A robot's wrist wheel is driven by this pinion, which sits in the end of a servo motor's shaft and carries 3.8 N m at its peak in both directions, in gear oil, 10,000 a year. With the shaft's nose as datum, the shaft offers an 11 H6 bore 24 mm deep in a 15 mm outside, inside a ball bearing that lies 10.6 to 19.6 mm behind the nose and must keep its fit, and the wheel meets 13 teeth of normal module 1.25, pressure angle 20°, right-hand helix 20° and tip circle 19.2 mm, from 22.5 to 34 mm in front of it. The pinion must come out again for repair, and the works cannot grind teeth.

The teeth carry 2 x 3,800 / 17.29 = 440 N round, 170 N outward and 160 N along the axis, so the pinion is 16MnCr5, turned, hobbed and case hardened. The flanks stay as hobbed. The stem is ground between the same centres, so that it shares the teeth's axis.

The stem fills the 11 mm bore, 0.013 to 0.035 mm tight. At the shaft's nose it bends with 13.9 N m / 131 mm³ = 106 MPa.

It grips on two lands, one before the bearing and one from its rear edge back. Between them it is 0.3 mm thinner, so the press fit does not swell the bearing's seat.

A collar of 13.5 mm, 5 mm in front of the nose, gives a puller its hold. Collar and 11 mm neck are both below the 14.2 mm root circle, so the hob runs out freely.

CAD program (CadQuery, mm):

```python
"""Pinion."""

import math
import cadquery as cq

STEM_GRIP = 0.035  # the pinion's h6 stem in the shaft's H6 bore
LEAD_IN = 0.5
EDGE = 0.3
NECK_D = 11
SHANK_L, SHANK_LANDS, SHANK_RELIEF = 24, (8.5, 4.5), 0.3  # it grips before and behind the bearing, whose seat stays at size
CENTRE_D = 3
COLLAR_AT, COLLAR_D, COLLAR_L, NECK_R = 5, 13.5, 3.5, 0.5
PINION_L, FACE_W = 34, 11.5  # from the shaft's nose to the tip, and of the teeth
MODULE, TEETH, HELIX, PRESSURE_ANGLE, BACKLASH = 1.25, 13, 20, 20, 0.06
PITCH_D = MODULE * TEETH / math.cos(math.radians(HELIX))
ROOT_D = PITCH_D - 2.5 * MODULE
TIP_D = 19.2  # the tips are shortened


def tan(degrees):
    return math.tan(math.radians(degrees))


def polar(radius, degrees):
    return radius * math.cos(math.radians(degrees)), radius * math.sin(math.radians(degrees))


def turned(corners):
    """Revolved about z: corners are (diameter, z), or (diameter, z, fillet radius)."""
    body = cq.Workplane("XZ").polyline([(c[0] / 2, c[1]) for c in corners]).close().revolve(360, (0, 0, 0), (0, 1, 0))
    for d, z, radius in (c for c in corners if len(c) > 2):
        body = body.edges("%CIRCLE").filter(lambda e: abs(e.radius() - d / 2) < 1e-4 and abs(e.Center().z - z) < 1e-4).fillet(radius)
    return body


def pinion_profile():
    """(diameter, z) of the turned blank; z = 0 lies level with the shaft's nose."""
    shank, teeth, collar = NECK_D + STEM_GRIP, PINION_L - FACE_W, COLLAR_AT + COLLAR_L
    front, rear = -SHANK_LANDS[0], SHANK_LANDS[1] - SHANK_L
    return {
        "rear land": [(shank - 2 * EDGE, -SHANK_L), (shank, 2 * LEAD_IN - SHANK_L), (shank, rear)],
        "relief": [(shank - SHANK_RELIEF, rear + 2 * LEAD_IN), (shank - SHANK_RELIEF, front - 2 * LEAD_IN)],
        "front land": [(shank, front), (shank, COLLAR_AT, NECK_R)],
        "collar": [(COLLAR_D - 2 * LEAD_IN, COLLAR_AT), (COLLAR_D, COLLAR_AT + LEAD_IN), (COLLAR_D, collar - LEAD_IN), (COLLAR_D - 2 * LEAD_IN, collar)],
        "neck": [(NECK_D, collar, NECK_R), (NECK_D, teeth, NECK_R)],
        "head": [(TIP_D, teeth), (TIP_D, PINION_L - EDGE), (TIP_D - 2 * EDGE, PINION_L)],
    }


def tooth_gap():
    """The outline of a gap between the involute teeth, square to the axis."""
    angle = math.atan(tan(PRESSURE_ANGLE) / math.cos(math.radians(HELIX)))
    base, involute = PITCH_D / 2 * math.cos(angle), lambda a: math.tan(a) - a
    half_gap = math.degrees(math.pi / 2 / TEETH + BACKLASH / PITCH_D - involute(angle))  # on the base circle
    radii = [base + (TIP_D / 2 + EDGE - base) * k / 5 for k in range(6)]
    flank = [polar(r, half_gap + math.degrees(involute(math.acos(base / r)))) for r in radii]
    root, knee = polar(ROOT_D / 2, 0.6 * half_gap), polar(ROOT_D / 2 + 0.3 * MODULE, half_gap)
    right, left = [[cq.Vector(x, side * y, 0) for x, y in (root, knee, *flank)] for side in (-1, 1)]
    return cq.Wire.assembleEdges([
        cq.Edge.makeSpline(right),
        cq.Edge.makeLine(right[-1], left[-1]),
        cq.Edge.makeSpline(left),
        cq.Edge.makeLine(left[0], right[0]),
    ])


twist = math.degrees(FACE_W * tan(HELIX) / (PITCH_D / 2))
start, past = PINION_L - FACE_W, 0.1
gap = cq.Solid.extrudeLinearWithRotation(
    tooth_gap().moved(cq.Location(cq.Vector(0, 0, start - past * FACE_W), cq.Vector(0, 0, 1), -past * twist)),
    [],
    cq.Vector(0, 0, start),
    cq.Vector(0, 0, FACE_W * (1 + 2 * past)),
    twist * (1 + 2 * past),
)

outside = [p for stretch in pinion_profile().values() for p in stretch]
centre = CENTRE_D / 2 / tan(30)
blank = turned([(0, centre - SHANK_L), (CENTRE_D, -SHANK_L), *outside, (CENTRE_D, PINION_L), (0, PINION_L - centre)])
gaps = [gap.rotate(cq.Vector(0, 0, 0), cq.Vector(0, 0, 1), (k + 0.5) * 360 / TEETH) for k in range(TEETH)]

result = cq.Workplane(obj=blank.val().cut(*gaps)).clean()
```
